Wanted: a folding grip for one gloved hand, 1,200 a year, for a cassette lifted with two of them. Each must hold 180 N.

It sits in a milled tray. Measured from the tray's centre line, each leg has a gap from 37 to 48.5 mm, crossed by a fixed 3 mm pivot pin. The pin's axis is 3 above the tray's floor and 4 below its top edge; beyond and beneath the pivot the floor drops to 4.5 below the axis. Folded inward, the grip must lie on the floor and stay under the top edge. The opposite grip's pivots are 317 away, so the two share that length. A stop pin, also 3 mm, stands 6.5 outboard of the pivot and 1.2 above it.

Cleanroom use, held in thin gloves, washed in water.

With 3 below the axis and 4 above, a 6 mm round rod lies on the floor and stays 1 under the edge. I bend it to a U with legs 90 apart, so each runs 0.5 clear of the outer side of its gap and the hand has 84 between them. The grip is 77 from the pivot, which leaves 70 above the tray's edge when it stands upright. Folded, two of them take about 160 of the 317 mm.

With 180 N in the middle of the grip, the stress is 180 x 90/4/21.2 = 191 MPa. Cold drawn 304 has a proof stress of 400 or more, so I leave it unannealed. The bends have a 9 mm centre radius, one rod diameter inside.

Each end has a 3.2 eye for the pin and runs 3.5 past it, short enough, with its chamfer, to turn above the lowered floor. Polishing leaves no burrs to cut a glove.

The part in OpenSCAD (millimetres):

```openscad
// Handle. It turns about the x axis.

$fn = 96;

ROD_D = 6;
HANDLE_W = 90;
HANDLE_REACH = 77;
HANDLE_R = 9;
TAIL = 3.5;
TAIL_CHAMFER = 1;
EYE_D = 3.2;

eps = 0.01;

// Straight leg with a chamfered tail, running into the bend by eps
module leg() {
    length = TAIL + HANDLE_REACH - HANDLE_R + eps;
    translate([HANDLE_W / 2, -TAIL, 0])
        rotate([-90, 0, 0])
            rotate_extrude()
                polygon([
                    [0, 0],
                    [ROD_D / 2 - TAIL_CHAMFER, 0],
                    [ROD_D / 2, TAIL_CHAMFER],
                    [ROD_D / 2, length],
                    [0, length]
                ]);
}

module bend() {
    translate([HANDLE_W / 2 - HANDLE_R, HANDLE_REACH - HANDLE_R, 0])
        rotate_extrude(angle = 90)
            translate([HANDLE_R, 0])
                circle(d = ROD_D);
}

module grip() {
    translate([0, HANDLE_REACH, 0])
        rotate([0, 90, 0])
            cylinder(d = ROD_D, h = HANDLE_W - 2 * HANDLE_R + 2 * eps, center = true);
}

module handle() {
    difference() {
        union() {
            for (side = [0, 1])
                mirror([side, 0, 0]) {
                    leg();
                    bend();
                }
            grip();
        }
        // Eyes through both legs, on the x axis
        rotate([0, 90, 0])
            cylinder(d = EYE_D, h = 2 * HANDLE_W, center = true);
    }
}

handle();
```
